A drone's spray tank leaves its mould without a filler opening. We saw a hole of 98.35 mm in its top and need a neck there for a screw cap.

Heights count from the tank's top, which is flat for 120 mm round the hole. The tank is HDPE with a 3 mm wall. The cap seals on the neck's end face at 31 mm with a flat rubber ring of 91 mm bore. Its skirt comes down to 7 mm. Inside, the cap measures 104.5 mm under its roof and opens by 1° a side. It has two turns of a right-handed ridge, 0.95 mm high, with a pitch of 6 mm.

Users pour from a can, and the joint must stay tight against pesticide while the tank shakes and sloshes. 2,000 a year.

HDPE hardly takes glue, and a clamped joint would need another seal in pesticide. So the neck is HDPE as well and is spin-welded to the tank. A flange of 110 mm lies on the flat top and gives the weld its area; it is 2.5 mm thick, well below the cap's skirt. A pilot of 98.15 mm, as deep as the wall, centres it in the sawn hole.

The bore is 94 mm at the top and 93.4 at its narrowest, which leaves a wall of about 3 mm and a flat rim for the seal.

The thread is 104 mm over its crests and 100 at the root, with 6 mm pitch. Its crests widen downward by 1° a side, as the cap does, so that the low ridge keeps its hold on every turn.

It is injection moulded with the parting through the axis, which frees the outside thread. A slide from each end forms the bore.

CAD program (CadQuery, mm):

```python
"""Filler neck."""

import math
import cadquery as cq


def tan(angle):
    return math.tan(math.radians(angle))


DRAFT = 1
CORE_DRAFT = 0.6
FLANK = 30
TANK_WALL = 3
TANK_TOP = 367
NECK_D = 104
NECK_TOP = 398
NECK_PITCH = 6
NECK_ROOT = 100
NECK_RIDGE = 1.2
NECK_BORE = 94
NECK_FLANGE = 110
FILLER_HOLE = 98.35  # for a 3 7/8 inch hole saw


def turned(profile):
    """Feature: a profile of (radius, length) revolved about an axis."""
    return cq.Workplane("XZ").polyline(profile).close().revolve(360, (0, 0), (0, 1))


def thread_grooves(deepest, mouth, width, start, end, pitch):
    """A right-handed groove along z, width wide at its deepest radius."""
    open_w = width + 2 * abs(mouth - deepest) * tan(FLANK)
    turn = (
        cq.Workplane("XZ")
        .polyline([(deepest, -width / 2), (mouth, -open_w / 2), (mouth, open_w / 2), (deepest, width / 2)])
        .close()
        .sweep(cq.Wire.makeHelix(pitch, pitch, deepest), isFrenet=True)
    )
    return [turn.translate((0, 0, start + pitch * k)) for k in range(int((end - start) / pitch) + 1)]


NECK_H, NECK_THREAD_Z, NECK_FLANGE_T = NECK_TOP - TANK_TOP, 8, 2.5


def neck_core():
    """The slide's pins that form the bore from above and from below; the two meet at the flange."""
    top = NECK_BORE / 2
    waist = top - NECK_H * tan(CORE_DRAFT)
    bottom = waist + TANK_WALL * tan(CORE_DRAFT)
    return turned([(0, -TANK_WALL), (bottom, -TANK_WALL), (waist, 0), (top, NECK_H), (0, NECK_H)])


def make_filler_neck():
    """From the tank's top, where it is spin-welded on."""
    crest, root, pilot = NECK_D / 2, NECK_ROOT / 2, FILLER_HOLE / 2 - 0.1
    slope, taper = (crest - root) * tan(FLANK), (NECK_H - NECK_THREAD_Z - 6) * tan(DRAFT)  # the crests taper as the cap's bore does
    threaded = turned([
        (0, NECK_THREAD_Z), (root - 0.2, NECK_THREAD_Z), (crest + taper, NECK_THREAD_Z + 2), (crest, NECK_H - 4),
        (root - 0.2, NECK_H - 2), (0, NECK_H - 2),
    ])
    for groove in thread_grooves(root + 0.02, crest + 2 * taper, NECK_PITCH - NECK_RIDGE - 2 * slope, NECK_PITCH / 2, NECK_H, NECK_PITCH):
        threaded = threaded.cut(groove)
    neck = turned([
        (0, -TANK_WALL), (pilot - 0.3, -TANK_WALL), (pilot, 0), (NECK_FLANGE / 2, 0), (NECK_FLANGE / 2, NECK_FLANGE_T - 0.5),
        (root, NECK_FLANGE_T + 0.5), (root, NECK_H), (0, NECK_H),
    ])
    return neck.union(threaded).cut(neck_core())


result = make_filler_neck()
```
